Please draw the domed cap that closes the top of a folding propeller's hub, 1,800 a year. It also lies under the heads of the screws that hold the propeller on.

Datum is the hub's flat top and the rotor's axis. The hub is 13 mm high and 22 mm across here. Two 3.2 mm holes run down through it at y = ±6, to M3 threads 5 mm deep in the motor below. The 4 mm motor shaft stands 3 mm above the hub. On the x axis, the heads of the blade screws leave a clear circle of 12.5 mm radius.

The propeller pulls upward with 30 N and turns at up to 5,500 rpm, so the cap must run true. It is used outdoors and is seen from all sides.

At 5,500 rpm a round, balanced piece is wanted, so it is turned from aluminium 6061 bar and anodised. Its two screw holes lie opposite each other and keep the balance.

The diameter is 22 mm, flush with the hub and 1.5 mm clear of the blade screws' heads. A 4.1 mm bore, 3.5 mm deep, takes the shaft's end and centres the cap.

The screws sit in 5.8 mm counterbores, so their heads sink into the dome. Under each head 2.5 mm of metal remains. An M3 x 20 screw then reaches 20 - 2.5 - 13 = 4.5 mm into the motor's 5 mm thread. Each screw carries 15 N of thrust, which is small beside its clamping force.

The cap is 9 mm high: one arc rises from a 0.8 mm straight rim and ends in a small flat.

The part in OpenSCAD (millimetres):

```openscad
// Spinner.

$fn = 96;

eps = 0.01;

motor_shaft = 4;
prop_screw_y = 6;  // standard propeller seat: two M3, 12 mm apart
prop_stud = 3;
prop_screw_seat = 2.5;  // in the spinner
prop_screw_bore = 5.8;
spinner_d = 22;
spinner_h = 9;
spinner_rim = 0.8;

module spinner_profile() {
    r = spinner_h - spinner_rim;
    steps = $fn / 4;
    polygon(concat(
        [[0, spinner_h], [0, 0], [spinner_d / 2, 0]],
        [for (i = [0 : steps])
            let (a = 90 * i / steps)
            [spinner_d / 2 - r + r * cos(a), spinner_rim + r * sin(a)]]
    ));
}

module screw_hole() {
    translate([0, 0, -eps])
        cylinder(r = 1.6, h = spinner_h + 2 * eps);
    translate([0, 0, prop_screw_seat])
        cylinder(d = prop_screw_bore, h = spinner_h - prop_screw_seat + eps);
}

module spinner() {
    difference() {
        rotate_extrude()
            spinner_profile();
        translate([0, 0, -eps])
            cylinder(r = motor_shaft / 2 + 0.05, h = prop_stud + 0.5 + eps);
        // the same two screws hold spinner and hub
        for (y = [prop_screw_y, -prop_screw_y])
            translate([0, y, 0])
                screw_hole();
    }
}

spinner();
```
